A camera head turns round a fixed, hollow shaft that hangs from a base. Distances run down from the base's seat.

The base has a 24 bore, 6 mm deep, and four M4 screws on a 38 circle. Below it come: a lip seal for a 30 shaft, from 8 to 12; two 6005 bearings (25 bore), 13 to 37; a spacer to 43.5; a worm wheel, 25 bore, to 68.5, with a key 8 wide and 18 long centred at 52.5; and an M25 x 1.5 slotted nut, 10.5 high.

A slip ring, 12.5 in diameter and 28 long, goes in from below until its 20 mm flange meets the shaft's end. Its cable leaves upward through an M16 x 1.5 gland and must not pull on the ring.

The head weighs 7 kg, and the wheel's torque peaks at 4.6 N m. Yearly need: 100.

The whole stack is clamped between one shoulder and one nut, so the shaft is turned in steps from 303 bar, which cuts well and gives the seal a rustproof track.

From the top: a 4 mm spigot centres it in the base, and a 50 x 6 flange takes the four screws. A 30 mm collar is both the seal's track and the bearings' shoulder, at 13. Then 25 mm runs down to an undercut and 11.5 mm of thread, enough for the nut. The end is at 81.

The 12.6 bore fits the slip ring, and a radial M4 hole takes the set screw that holds it. The gland's thread is cut into the top, so a pull on the cable ends there.

The keyseat is 4 deep and leaves 2.2 mm over the bore. The key pushes with 4.6/0.0125 = 368 N on about 33 mm² of flank, or 11 MPa.

The part in OpenSCAD (millimetres):

```openscad
// Pan shaft. Fixed to the base; z = 0 is its lower end.

$fn = 96;
eps = 0.01;

LEAD_IN = 0.5;
KEYS = [[5, 3], [6, 3.5], [8, 4]];  // DIN 6885 by width: depth of the seat in the shaft
PAN_BEARING = [25, 47, 12];  // 6005
CENTRE_TOP = 89;
CENTRE_ROOF = 6;
WORM_WHEEL_W = 10;
WORM_KEY = [8, 18];
WHEEL_SPACER_END = 26.5;
BRACKET_WALL = 21.5;
PAN_PLANE = CENTRE_TOP - CENTRE_ROOF - BRACKET_WALL;
HUB_Z = PAN_PLANE + WHEEL_SPACER_END;
HUB_SEAL = [30, 40, 4];
PAN_FLANGE_Z = 119;
PAN_FLANGE = 50;
PAN_FLANGE_T = 6;
PAN_PCD = 38;
PAN_SPIGOT = 24;
PAN_END = 44;
SLIP_RING = [12.5, 28];
SLIP_RING_SCREW_Z = 64;
HEAD_GLAND = [16, 1.5, 10];  // the gland's thread in the pan shaft: diameter, pitch, depth

PAN_KEY_Z = PAN_PLANE + 11;

d = PAN_BEARING[0];
width = PAN_BEARING[2];
gland = HEAD_GLAND[0];
pitch = HEAD_GLAND[1];
depth = HEAD_GLAND[2];
nut = PAN_PLANE - WORM_WHEEL_W / 2 - PAN_END;
shoulder = HUB_Z + 2 * width - PAN_END;
flange = PAN_FLANGE_Z - PAN_END;
top = flange + PAN_FLANGE_T;
end = top + 4;
spigot = PAN_SPIGOT - 0.03;

module bore(d, z0, z1) {
    translate([0, 0, z0 - eps])
        cylinder(d = d, h = z1 - z0 + 2 * eps);
}

// A round-ended seat in the +x side of a shaft.
module keyseat(shaft, key, z) {
    translate([shaft / 2 - lookup(key[0], KEYS), 0, z])
        rotate([90, 0, 90])
            linear_extrude(key[0])
                hull()
                    for (side = [-1, 1])
                        translate([0, side * (key[1] - key[0]) / 2])
                            circle(d = key[0]);
}

module body() {
    rotate_extrude()
        polygon([
            [0, 0],
            [d / 2 - 1, 0],
            [d / 2, 1],  // M25 x 1.5
            [d / 2, nut - 1],
            [(d - 2.3) / 2, nut - 1],
            [(d - 2.3) / 2, nut + 2],
            [d / 2, nut + 2],
            [d / 2, shoulder],
            [HUB_SEAL[0] / 2 - LEAD_IN, shoulder],
            [HUB_SEAL[0] / 2, shoulder + LEAD_IN],
            [HUB_SEAL[0] / 2, flange],
            [PAN_FLANGE / 2, flange],
            [PAN_FLANGE / 2, top],
            [spigot / 2, top],
            [spigot / 2, end - LEAD_IN],
            [spigot / 2 - LEAD_IN, end],
            [0, end]
        ]);
}

difference() {
    body();

    bore(SLIP_RING[0] + 0.1, 0, end);
    bore(gland, end - depth, end);  // M16 x 1.5
    bore(gland - pitch, end - depth - 3 * pitch, end);

    keyseat(d, WORM_KEY, PAN_KEY_Z - PAN_END);

    for (a = [45 : 90 : 315])
        rotate([0, 0, a])
            translate([PAN_PCD / 2, 0, 0])
                bore(4, flange, top);

    translate([0, 0, SLIP_RING_SCREW_Z - PAN_END])
        rotate([0, -90, 0])
            bore(4, 0, d / 2);
}
```
